Three servo motors drive a robot's wrist from behind its elbow, and this part carries them and closes the rear of the greased gear case. Taking the forearm's axis as datum, with x to the left and y up as seen from the motors, the motor axes lie 100 mm out at 45°, 135° and 225°; each motor has a 130 mm square flange, a 110 mm pilot and four M8 screws on a 145 mm circle, on the diagonals, and weighs 13.4 kg with its centre about 105 mm behind the flange. The teeth push each motor's pinion with up to 630 N, at most 76 mm in front of the flange. The case's rim is 290 mm square with its lower left corner cut away; the gears inside are of module 2 and need true centre distances, the grease must be filled and drained from the motor side, and 12 are needed a year.

Each overhung motor's weight loads its flange with 13.4 × 9.81 × 0.105 = 14 N m, and the teeth add up to 630 × 0.076 = 48 N m. Even the sum of 62 N m, taken by two pairs of screws 103 mm apart, pulls each screw with only 62 / (2 × 0.103) = 300 N, so stiffness and thread length matter more than strength. A 20 mm S235 plate gives the 30 mm motor screws 18 mm of thread behind a 12 mm flange. Its outline follows the case's rim.

The plate is laser cut. The three 110 mm pilots are then bored, because they set the gears' centres. Two 10 mm dowel holes, reamed together with the case, place all three motors at once.

Neighbouring motor flanges leave a gap of only 11.4 mm, and two of the five M8 screws that hold the plate have to sit in such gaps, with a third close beside a flange. All five heads are therefore sunk 9 mm, 1 mm below the surface, so the flanges can lie over their edges. The web between two pilots is 31 mm. Two M6 threads open into the gear room for the grease nipple and the drain.

CAD program (FreeCAD, mm):

```python
"""Motor plate."""

import math

import FreeCAD as App
import Part
from FreeCAD import Vector

CLEAR = {3: 3.4, 4: 4.5, 5: 5.5, 6: 6.6, 8: 9, 10: 11, 12: 13.5, 16: 17.5, 20: 22}
DOWEL_FIT = 0.02  # a dowel's hole is reamed so much under it in one piece, and over it in the other
SMALL_SERVO = {"pilot": 110, "pcd": 145}
MOTOR_PLATE_T = 20
CASE_OUTLINE = [(100, -145), (100, -100), (145, -55), (145, 125), (125, 145), (-125, 145), (-145, 125), (-145, -125), (-125, -145)]
PLATE_SCREWS = ((0, 126), (0, -126), (116, -10), (-126, 0), (82, -126))
PLATE_DOWELS = ((-112, 0), (112, -55))
WRIST_MOTORS = {"J4": (45, 199), "J5": (135, 178), "J6": (225, 154)}  # angle about the forearm, gear plane
WRIST_MOTOR_R = 100


def spread(count):
    return [360 * (k + 0.5) / count for k in range(count)]


def polar(r, angle):
    return Vector(r * math.cos(math.radians(angle)), r * math.sin(math.radians(angle)), 0)


def ring(pcd, angles):
    return [polar(pcd / 2, angle) for angle in angles]


def drilled(places, d, depth):
    return [Part.makeCylinder(d / 2, depth, place) for place in places]


def prism(points, height):
    corners = [Vector(x, y, 0) for x, y in points]
    outline = Part.makePolygon(corners + corners[:1])
    return Part.Face(outline).extrude(Vector(0, 0, height))


def servo_holes(servo):
    return ring(servo["pcd"], spread(4))


CASE_GREASE = [Vector(70, -30, 0), Vector(48, -96, 0)]
WRIST_MOTOR_PLACES = {name: polar(WRIST_MOTOR_R, angle) for name, (angle, _) in WRIST_MOTORS.items()}

plate = prism(CASE_OUTLINE, MOTOR_PLATE_T)
holes = []
for place in WRIST_MOTOR_PLACES.values():
    holes += drilled([place], SMALL_SERVO["pilot"], MOTOR_PLATE_T)
    holes += drilled([place + hole for hole in servo_holes(SMALL_SERVO)], 8, MOTOR_PLATE_T)
holes += drilled([Vector(y, z, 0) for y, z in PLATE_DOWELS], 10 + DOWEL_FIT, MOTOR_PLATE_T)
holes += drilled(CASE_GREASE, 6, MOTOR_PLATE_T)
plate = plate.cut(Part.makeCompound(holes))

screws = [Vector(y, z, 0) for y, z in PLATE_SCREWS]
plate = plate.cut(Part.makeCompound(drilled(screws, 15, 9)))
plate = plate.cut(Part.makeCompound(drilled(screws, CLEAR[8], MOTOR_PLATE_T)))

result = plate.removeSplitter()
Part.show(result)
```
